Needed: 10,000 a year of the compound gear ahead of the last stage in a greased wheel gearbox, running free on a fixed 2 mm pin at 180 rpm. A parallel axis 11.15 mm away carries both its partners, in acetal and module 0.5: a 9-tooth pinion (profile shift +0.4) from z = 0.7 to 4.9 mm, which must drive it at 4 to 1, and a 30-tooth output gear (shift -0.15) from z = 5.0 to 7.9, which it drives at 2 to 1 with up to 0.14 N m on the output. Along the pin it has the room between another gear's end at z = 1.1 and the housing's floor at z = 8.1, and no part is trimmed by hand.

The last mesh is the heaviest in the box, so the axial room goes there first. The 15-tooth pinion runs from z = 4.8 to 8.0 and covers the output gear's whole 2.9 mm face. At 0.14 N m the teeth carry 0.14 / 0.0075 = 18.7 N, which gives 18.7 / (2.9 x 0.5 x 0.33) = 39 MPa. Nylon takes that, and runs well against acetal.

The 36-tooth wheel is 1.7 mm wide, from z = 3.1 to 4.8, and passes the output gear's back with 0.2 mm to spare. Its tooth force is less than half, 0.07 / 0.009 = 7.8 N.

A plain hub 4.6 mm across fills the space below, down to z = 1.2. It keeps the gear at its height with 0.1 mm of play at each end, and stretches the bore to 6.8 mm against tipping. The wheel's back beside the hub stays free, so a gate stub there rubs on nothing.

CAD program (FreeCAD, mm):

```python
"""Third gear."""

import FreeCAD as App
import Part
from FreeCAD import Vector
from math import acos, cos, degrees, pi, radians, sin, tan

BOX_HALF_W = 9.4
BOX_WALL = 1.3
FLOOR_Z = BOX_HALF_W - BOX_WALL
PIN_D = 2
PIN_BOSS_D = 4.6
PIN_RUN = PIN_D + 0.1
LEAD_IN = 0.3
MODULE, PRESSURE_ANGLE, BACKLASH = 0.5, 20, 0.08
STUB_ADDENDUM, DEDENDUM, ROOT_RISE = 0.85, 1.3, 0.08
SMALL_TEETH = 9
LARGE_TEETH = 36
LAST_TEETH = 15
SMALL_SHIFT, LAST_SHIFT = 0.4, 0.15
END_PLAY = 0.1
CROWN_END_Z = 1.1
THIRD_Z = (3.1, 4.8, FLOOR_Z - END_PLAY)


def polar(radius, angle):
    return Vector(radius * cos(radians(angle)), radius * sin(radians(angle)), 0)


def gear_outline(teeth, shift, first_tooth=0, dedendum=DEDENDUM):
    """Involute teeth with round roots, stubbed on the smallest pinions; each flank is an arc through three points of the involute."""
    angle = radians(PRESSURE_ANGLE)
    pitch_r = MODULE * teeth / 2
    addendum = 1 if teeth > SMALL_TEETH else STUB_ADDENDUM
    base_r, tip_r, root_r = pitch_r * cos(angle), pitch_r + MODULE * (shift + addendum), pitch_r + MODULE * (shift - dedendum) + ROOT_RISE
    thickness = MODULE * (pi / 2 + 2 * shift * tan(angle)) - BACKLASH

    def half_angle(radius):
        roll = acos(min(base_r / radius, 1))
        return degrees(thickness / (2 * pitch_r) + tan(angle) - angle - tan(roll) + roll)

    start_r = max(base_r, root_r)
    flank = (start_r, start_r + 0.45 * (tip_r - start_r), tip_r)
    edges = []
    for k in range(teeth):
        middle = first_tooth + 360 * k / teeth
        for side in (-1, 1):
            edges.append(Part.Arc(*(polar(r, middle + side * half_angle(r)) for r in flank)).toShape())
            if start_r > root_r:
                edges.append(Part.LineSegment(*(polar(r, middle + side * half_angle(r)) for r in (root_r, start_r))).toShape())
        edges.append(Part.LineSegment(*(polar(tip_r, middle + side * half_angle(tip_r)) for side in (-1, 1))).toShape())
        edges.append(Part.Arc(polar(root_r, middle + half_angle(root_r)), polar(root_r - ROOT_RISE, middle + 180 / teeth),
                              polar(root_r, middle + 360 / teeth - half_angle(root_r))).toShape())
    return Part.Face(Part.Wire(Part.sortEdges(edges)[0]))


def teeth_from(z, teeth, shift, first_tooth=0):
    return gear_outline(teeth, shift, first_tooth).translated(Vector(0, 0, z))


def gear_bore(diameter, top):
    """A through bore with a lead-in at the end that goes onto the pin first."""
    length = 2 * BOX_HALF_W
    bore = Part.makeCylinder(diameter / 2, length - LEAD_IN, Vector(0, 0, top - length))
    lead_in = Part.makeCone(diameter / 2, diameter / 2 + LEAD_IN, LEAD_IN, Vector(0, 0, top - LEAD_IN))
    return bore.fuse(lead_in)


back, face, end = THIRD_Z
large = teeth_from(back, LARGE_TEETH, -SMALL_SHIFT, 180 / LARGE_TEETH).extrude(Vector(0, 0, face - back))
last = teeth_from(face, LAST_TEETH, LAST_SHIFT).extrude(Vector(0, 0, end - face))
boss = Part.makeCylinder(PIN_BOSS_D / 2, back - CROWN_END_Z - END_PLAY, Vector(0, 0, CROWN_END_Z + END_PLAY))
gear = large.multiFuse([last, boss]).removeSplitter()
gear = gear.cut(gear_bore(PIN_RUN, end)).removeSplitter()

result = gear
Part.show(result)
```
